Two slotted light sensors watch the ends of a robot lift's travel. Each must be held out from the column's rear wall, beside the passing carriage. One design should serve both places.

Distances are from the sensor's beam level and from the wall's mounting strip:

- The strip is upright, flat and 11 mm wide. On its centre line are two M3 threads, 18 and 30 mm from beam level: below the beam at the lower sensor, above it at the upper one.
- The sensor is 7 mm thick, with the beam at half its thickness, and weighs 5 g. Its two 3.4 mm holes lie over the strip's centre line, 46.3 and 65.3 mm out from the strip.
- A cover runs along the strip's outer edge. The carriage's vane passes 4 mm beyond the inner edge.
- All screws must be reachable with the rear covers off, the wall's screws from behind.
- The air is cleanroom air.

Yearly need: 800, two per robot.

The wall's threads and the sensor's seat lie at right angles, so an L bent once from strip joins them. The shelf carries the sensor 3.5 mm from beam level, which is half its thickness.

The two places are the same arrangement turned upside down. With all holes on the centre line, the bracket can be turned over, and one part fits both.

It is 10 mm wide, which keeps it within the 11 mm strip, clear of cover and vane. The foot runs away from the shelf, and its nearer hole lies 11.5 mm from the shelf's underside. A screwdriver therefore gets in straight from behind.

The sensor's weight asks for almost nothing. The 3 mm thickness gives the M3 threads in the shelf six turns, where 1.5 mm sheet would give three. No loose nuts are needed behind it.

I laser-cut and bend it from 304, which stays clean without paint. The sensor's threads are drilled and tapped in a jig.

CAD program (FreeCAD, mm):

```python
"""Sensor bracket, as it stands at the lower sensor. It reaches back, toward +y, from the wall's mounting strip at y = -55; z = 0 is the level of the sensor's beam."""

import math

import FreeCAD as App
import Part
from FreeCAD import Vector

DOWN = Vector(0, 0, -1)
BACK = Vector(0, 1, 0)
CLEAR = {2: 2.4, 2.5: 2.9, 3: 3.4, 4: 4.5, 5: 5.5, 6: 6.6, 8: 9, 10: 11}
SHEET = 1.5


def about(middle, size):
    return (middle - size / 2, middle + size / 2)


LAND_Y = -55
SENSOR_Y = SHEET / 2
SENSOR_T = 7
SENSOR_HOLES, SENSOR_FOOT_HOLES, SENSOR_BRACKET_W, SENSOR_BRACKET_T = about(0, 19), (-18, -30), 10, 3


def folded(foot_end, corner, shelf_end, thickness):
    """The section of a sheet up its foot and back along its shelf, bent at an inside radius of one thickness."""
    x, y, z = corner
    inside, outside = thickness, 2 * thickness
    centre = Vector(x, y + outside, z - outside)
    middle = Vector(0, -math.sqrt(0.5), math.sqrt(0.5))

    a = Vector(x, y, foot_end)
    b = Vector(x, y, centre.z)
    c = Vector(x, centre.y, z)
    d = Vector(x, shelf_end, z)
    e = Vector(x, shelf_end, z - thickness)
    f = Vector(x, centre.y, z - thickness)
    g = Vector(x, y + thickness, centre.z)
    h = Vector(x, y + thickness, foot_end)
    edges = [
        Part.LineSegment(a, b).toShape(),
        Part.Arc(b, centre + middle * outside, c).toShape(),
        Part.LineSegment(c, d).toShape(),
        Part.LineSegment(d, e).toShape(),
        Part.LineSegment(e, f).toShape(),
        Part.Arc(f, centre + middle * inside, g).toShape(),
        Part.LineSegment(g, h).toShape(),
        Part.LineSegment(h, a).toShape(),
    ]
    return Part.Face(Part.Wire(edges))


def drill(part, points, way, diameter, depth):
    return part.cut([Part.makeCylinder(diameter / 2, depth, point, way) for point in points])


top = -SENSOR_T / 2
section = folded(
    SENSOR_FOOT_HOLES[1] - 5,
    Vector(-SENSOR_BRACKET_W / 2, LAND_Y, top),
    SENSOR_Y + SENSOR_HOLES[1] + 5,
    SENSOR_BRACKET_T,
)
part = section.extrude(Vector(SENSOR_BRACKET_W, 0, 0))
part = drill(part, [Vector(0, SENSOR_Y + y, top) for y in SENSOR_HOLES], DOWN, 3, SENSOR_BRACKET_T)
part = drill(part, [Vector(0, LAND_Y, z) for z in SENSOR_FOOT_HOLES], BACK, CLEAR[3], SENSOR_BRACKET_T)

result = part
Part.show(result)
```
